At the top of a robot's hollow lifting shaft, a cap has to act as the lower end stop: its underside lands on a urethane ring, 46 mm outside and 28 mm inside, with about 12 J. The shaft is 25 mm thick up to a shoulder 24 mm below its end, and carries an M22 × 1 thread from there on. The cap's underside must lie 42 mm below the shaft's end. It must not work loose under repeated hits and a shaft that reverses at 2,220°/s, yet a fitter must be able to take it off with a hand key. The shaft's 17 mm bore stays open at the top for cables. The cap is in plain view, and 400 are needed a year.

Hits push the cap upward, off the shaft, so a thread has to carry them and a clamp only to lock it. The upper 24 mm are threaded M22 × 1; below that a 25 mm bore, 18 mm deep, fits over the shaft and seats on its shoulder, which fixes the height.

The lock is cut from the same piece. A 1.5 mm slit, 26.5 mm above the underside, frees most of a collar, and a second slit, from there to the top, opens it at the front. One M4 screw across that gap, 35 mm above the underside, closes it on the shaft's thread. Its head lies in a notch, seated 5 mm from the middle, so nothing sticks out.

The collar is at the top to keep it out of the hits' path. If the ring gives 3 mm, 12 J peaks at 8 kN, which goes straight up the solid body into the 8.5 mm of thread below the slit and shears it at only some 30 MPa. With the collar at the bottom, between the urethane ring and the thread, every hit would have to pass through the web, 9 mm deep, that joins it at the back. The clamp's grip on the shaft would take about 3 kN, and the other 5 kN, 17.7 mm from the web's middle, would bend it to some 350 MPa, while this steel yields at about 300.

At 46 mm the cap matches the urethane ring and, but for a 1 mm bevel, covers its face. The thread runs right through, so the shaft's bore stays open. It is turned from free-cutting steel and nickel-plated. The outside is 46 mm all the way up, so that the screw has metal round it.

CAD program (CadQuery, mm):

```python
"""Shaft cap."""

import cadquery as cq

CLEAR = {3: 3.4, 4: 4.5, 5: 5.5, 6: 6.6, 8: 9}  # ISO 273 clearance holes
LEAD_IN = 0.5

SHAFT_D = 25
SHAFT_CAP_D, SHAFT_CAP_LENGTH = 46, 42
CAP_THREAD = 22
CAP_PILOT = 18

CAP_R, CAP_SLIT, CAP_SLIT_Z, CAP_SLIT_END, CAP_SCREW_AT = SHAFT_CAP_D / 2, 1.5, 26.5, -14, (17.5, 35)  # the collar is above the slit, out of the hits' path
CAP_NOTCH, CAP_SCREW_SEAT = 8, 5

cap = (
    cq.Workplane("XZ")
    .polyline([
        (CAP_R - 1, 0), (CAP_R, 1), (CAP_R, SHAFT_CAP_LENGTH - 1), (CAP_R - 1, SHAFT_CAP_LENGTH),
        (CAP_THREAD / 2, SHAFT_CAP_LENGTH), (CAP_THREAD / 2, CAP_PILOT),
        (SHAFT_D / 2, CAP_PILOT), (SHAFT_D / 2, LEAD_IN), (13, 0),
    ])
    .close()
    .revolve(360, (0, 0, 0), (0, 1, 0))
)

clearance = cq.Workplane("XZ", origin=(0, CAP_SCREW_SEAT, 0)).center(*CAP_SCREW_AT).circle(CLEAR[4] / 2).extrude(CAP_SCREW_SEAT)
thread = cq.Workplane("XZ").center(*CAP_SCREW_AT).circle(4 / 2).extrude(18)
cap = cap.cut(clearance).cut(thread)

slit = cq.Workplane("XY", origin=(CAP_SLIT_END, 0, CAP_SLIT_Z)).box(
    SHAFT_CAP_D - CAP_SLIT_END, 2 * SHAFT_CAP_D, CAP_SLIT, centered=(False, True, False)
)
split = cq.Workplane("XY", origin=(0, 0, CAP_SLIT_Z + CAP_SLIT)).box(
    SHAFT_CAP_D, CAP_SLIT, SHAFT_CAP_LENGTH - CAP_SLIT_Z - CAP_SLIT, centered=(False, True, False)
)
notch = (
    cq.Workplane("XZ", origin=(0, CAP_SCREW_SEAT, 0))
    .center(CAP_R, CAP_SCREW_AT[1])
    .slot2D(2 * (CAP_R - CAP_SCREW_AT[0]) + CAP_NOTCH, CAP_NOTCH)
    .extrude(CAP_SCREW_SEAT - CAP_R)
)

result = cap.cut(slit).cut(split).cut(notch)
```
